- What the user pushes to swing open the finger that clamps microscope slides, often with gloves on.
- Sits on the finger's tail, which is 1 thick and has a round end of radius 2.8. The pin's axis is the centre of that radius.
- The tail has a 3.0 hole there, countersunk at 90° to 3.8 on the underside. The finger runs just above a table, so nothing may stand out below.
- Force: the pin is 30 from the finger's pivot, whose spring resists with 71 N mm when open, so about 2.4 N sideways.
- It must not turn loose, snag a glove or rust under alcohol.
- 400 a year, one on each stage.

A plain round stud is all a fingertip needs. I turn it from 304, which stands alcohol and needs no coating that a glove could wear off.

The head is 5.2 across, so it stays 0.2 inside the tail's round end. It is 5.7 high, enough for a gloved fingertip to push from the side. The top edge is rounded by 1, so that it doesn't snag.

The shoulder sits flat on the finger, and a 3 mm spigot goes through. The spigot is turned 0.12 too long and is then staked into the countersink, where it fills the cone to 3.8 and ends flush with the underside. With 2.4 N at the top of the head, the joint sees only 2.4 x 5.7 = 14 N mm. A screw would need a head or a nut below, where there is no room, and could work loose.

The part in FreeCAD (millimetres):

```python
"""Grip pin."""

import math

import FreeCAD as App
import Part
from FreeCAD import Vector

FINGER_T = 1
GRIP_D = 5.2
GRIP_H = 5.7
GRIP_R = 1
GRIP_STAKE = 3
STAKE_SINK = 0.4


def stake_end(d, staked, bore_d=0):
    """The spigot that goes through the finger: spread into its countersink, or as turned."""
    r = d / 2
    if staked:
        return (r + STAKE_SINK, -FINGER_T), (r, STAKE_SINK - FINGER_T), (r, 0)
    spare = STAKE_SINK ** 2 * (r + STAKE_SINK / 3) / (r ** 2 - (bore_d / 2) ** 2)
    return (r, -FINGER_T - round(spare, 2)), (r, 0)


staked = True

end = stake_end(GRIP_STAKE, staked)

# Half section in the XZ plane, with the grip's top edge rounded
round_x = GRIP_D / 2 - GRIP_R
round_z = GRIP_H - GRIP_R
corners = [
    (round_x, GRIP_H),
    (0, GRIP_H),
    (0, end[0][1]),
    *end,
    (GRIP_D / 2, 0),
    (GRIP_D / 2, round_z),
]
points = [Vector(r, 0, z) for r, z in corners]
mid = GRIP_R * math.sqrt(0.5)
rounding = Part.Arc(points[-1], Vector(round_x + mid, 0, round_z + mid), points[0]).toShape()
profile = Part.Face(Part.Wire(Part.makePolygon(points).Edges + [rounding]))

pin = profile.revolve(Vector(0, 0, 0), Vector(0, 0, 1), 360)

result = pin
Part.show(result)
```
